Each of a scrubbing robot's two water tanks has a mouth in its flat top, 110 × 160 mm with 20 mm corners, under a flat cover of 142 × 236 mm whose corners have a 70 mm radius. Design the seal between them. From the mouth's centre, two round bosses, 20 mm across and 3.5 mm high, stand 102 mm out along the long axis; the cover is screwed down onto them by hand. In one tank a sieve hangs by two lips, 0.8 mm thick, that rest on the rim and reach 85.3 mm from the centre along the same axis. That tank works under suction, and both are opened daily. Quantity: 4,000 a year.

Hand knobs give little force and large tank tops are never quite flat, so the seal has to be soft: closed-cell foam, which doesn't soak up water. It is a flat shape, cut in one stroke on a steel-rule die.

The bosses set the gap at 3.5 mm. Foam 5 mm thick is squeezed by 1.5 mm, or 30%, however hard the knobs are turned.

The outline is the cover's own. The opening is 6 mm larger than the mouth all round, at 122 × 172 mm. Its ends lie 86 mm from the centre, just clear of the sieve's lips, which would otherwise lift the foam and leak. Along the sides 10 mm of foam remains.

Two 21 mm holes fit round the bosses and also locate the gasket. They leave 5.5 mm of foam on either side, toward the mouth and toward the outer edge. One shape serves both tanks.

The model, in FreeCAD:

```python
"""Hatch gasket."""

import math

import FreeCAD as App
import Part
from FreeCAD import Vector

SIDES = (-1, 1)
MOUTH = (110, 160, 20)
HATCH = (142, 236, 70)
HATCH_KNOB_Y = 102
GASKET = 5
GASKET_MARGIN = 6
BOSS_FLANGE = 20


def rounded_rectangle(width, height, radius):
    """Face in XY, centred on the origin."""
    x, y = width / 2, height / 2
    cx, cy = x - radius, y - radius
    k = radius * math.sqrt(0.5)
    edges = [
        Part.LineSegment(Vector(-cx, -y, 0), Vector(cx, -y, 0)),
        Part.Arc(Vector(cx, -y, 0), Vector(cx + k, -cy - k, 0), Vector(x, -cy, 0)),
        Part.LineSegment(Vector(x, -cy, 0), Vector(x, cy, 0)),
        Part.Arc(Vector(x, cy, 0), Vector(cx + k, cy + k, 0), Vector(cx, y, 0)),
        Part.LineSegment(Vector(cx, y, 0), Vector(-cx, y, 0)),
        Part.Arc(Vector(-cx, y, 0), Vector(-cx - k, cy + k, 0), Vector(-x, cy, 0)),
        Part.LineSegment(Vector(-x, cy, 0), Vector(-x, -cy, 0)),
        Part.Arc(Vector(-x, -cy, 0), Vector(-cx - k, -cy - k, 0), Vector(-cx, -y, 0)),
    ]
    return Part.Face(Part.Wire([e.toShape() for e in edges]))


def holes(places, d, depth):
    """Holes that run from each place against its z."""
    return [Part.makeCylinder(d / 2, depth, Vector(*p), Vector(0, 0, -1)) for p in places]


def mouth_outline(grow=0):
    return rounded_rectangle(MOUTH[0] + 2 * grow, MOUTH[1] + 2 * grow, MOUTH[2] + grow)


thick = GASKET
hole = BOSS_FLANGE + 1
opening = True

part = rounded_rectangle(*HATCH).extrude(Vector(0, 0, thick))
if opening:
    part = part.cut(mouth_outline(GASKET_MARGIN).extrude(Vector(0, 0, thick)))
for cutter in holes([(0, s * HATCH_KNOB_Y, thick) for s in SIDES], hole, thick):
    part = part.cut(cutter)

result = part
Part.show(result)
```
